An electrical cabinet that an operator works at needs a bottom panel, 20 a year. All field cables leave through it, and so does the air from a small filter fan.

The panel fits the cabinet's base frame, which is welded from 40 mm square tube and is open 1,180 mm wide and 460 deep. The tubes' tops are 150 mm above the hall floor. Measure from the middle of the opening.

The terminal row above is 620 mm wide and centred. Its cables drop in one line, 170 mm behind the middle. The thickest is 22 mm across. The opening's edge gets a push-on protector that takes 2 mm on each side. The panel carries no equipment, but fitters lean on it and pull cables past it.

A flat sheet this size would drum and sag, so the panel is a shallow tray: 1.5 mm DC01, cut by laser, with all four edges folded down to 20 mm. The folds stiffen it and lie along the frame tubes, where it can be welded. Its top is level with the tubes. The outline is 1,178 x 458 mm: 1 mm of room on each side, which short welds bridge. The opening's own 1,180 x 460 mm would leave no gap, and a tray folded slightly large or a frame welded slightly small wouldn't go together, however closely the folds are held.

One slot of 700 x 60 mm, centred 170 mm behind the middle, serves cables and air together. It is 80 mm longer than the terminal row, so every cable drops straight. With the edge protector 56 mm of depth remains, room for a 22 mm cable and for air beside it. Behind the slot 29 mm of panel is left for the rear fold.

The slot and the folds' ends are broken by 0.3 mm before powder coating, for the sake of cables and hands.

CAD program (CadQuery, mm):

```python
"""Desk floor."""

import cadquery as cq

DESK = (-8960, -20, 1260, 540, 110, 1800, 1)  # x, y, width, depth, low, high, bays
FRAME_TUBE = (40, 40, 2)
SKIN = 1.5
SKIN_R = 2
SKIN_DEPTH = 20
DESK_SLOT = (700, 60, 0, 170)  # the cables' way in, and the way out for the fan's air
FLOOR_GAP = 1  # room on each side in the welded frame; short welds bridge it

EDGE_BREAK = 0.3  # open cut edges of plates that are too large to tumble are dressed at the bench


def channel(plane, across, along, depth):
    """A sheet folded down along two opposite edges."""
    outer = SKIN + SKIN_R
    a = across / 2
    return (
        cq.Workplane(plane)
        .moveTo(-a, -depth)
        .vLineTo(-outer)
        .tangentArcPoint((outer - a, 0), relative=False)
        .hLineTo(a - outer)
        .tangentArcPoint((a, -outer), relative=False)
        .vLineTo(-depth)
        .hLineTo(a - SKIN)
        .vLineTo(-outer)
        .tangentArcPoint((a - outer, -SKIN), relative=False)
        .hLineTo(outer - a)
        .tangentArcPoint((SKIN - a, -outer), relative=False)
        .vLineTo(-depth)
        .close()
        .extrude(along / 2 - outer, both=True)
    )


def tray(length, width, windows=(), depth=SKIN_DEPTH):
    """A sheet panel with its face on z = 0 and four edges folded down."""
    panel = channel("XZ", length, width, depth).union(channel("YZ", width, length, depth))
    for a, b, x, y in windows:
        panel = panel.cut(cq.Workplane("XY").center(x, y).rect(a, b).extrude(-SKIN))
    return panel


def opening(cabinet):
    """Clear width of a door's bay, clear depth and clear height of a cabinet's frame."""
    x, y, width, depth, low, high, bays = cabinet
    t = FRAME_TUBE[0]
    return (width - t) // bays - t, depth - 2 * t, high - low - 2 * t


blank = tray(*[size - 2 * FLOOR_GAP for size in opening(DESK)[:2]], windows=[DESK_SLOT])

# long edges at the ends of the folds
piece = blank.faces("<Z").edges().filter(lambda e: e.Length() > 2 * SKIN).chamfer(EDGE_BREAK)

# both rims of the slot
a, b, x, y = DESK_SLOT
around_slot = cq.selectors.BoxSelector(
    (x - a / 2 - 1, y - b / 2 - 1, -SKIN - 1),
    (x + a / 2 + 1, y + b / 2 + 1, 1),
    boundingbox=True,
)
result = piece.edges(around_slot).filter(lambda e: e.Length() > 2 * SKIN).chamfer(EDGE_BREAK)
```
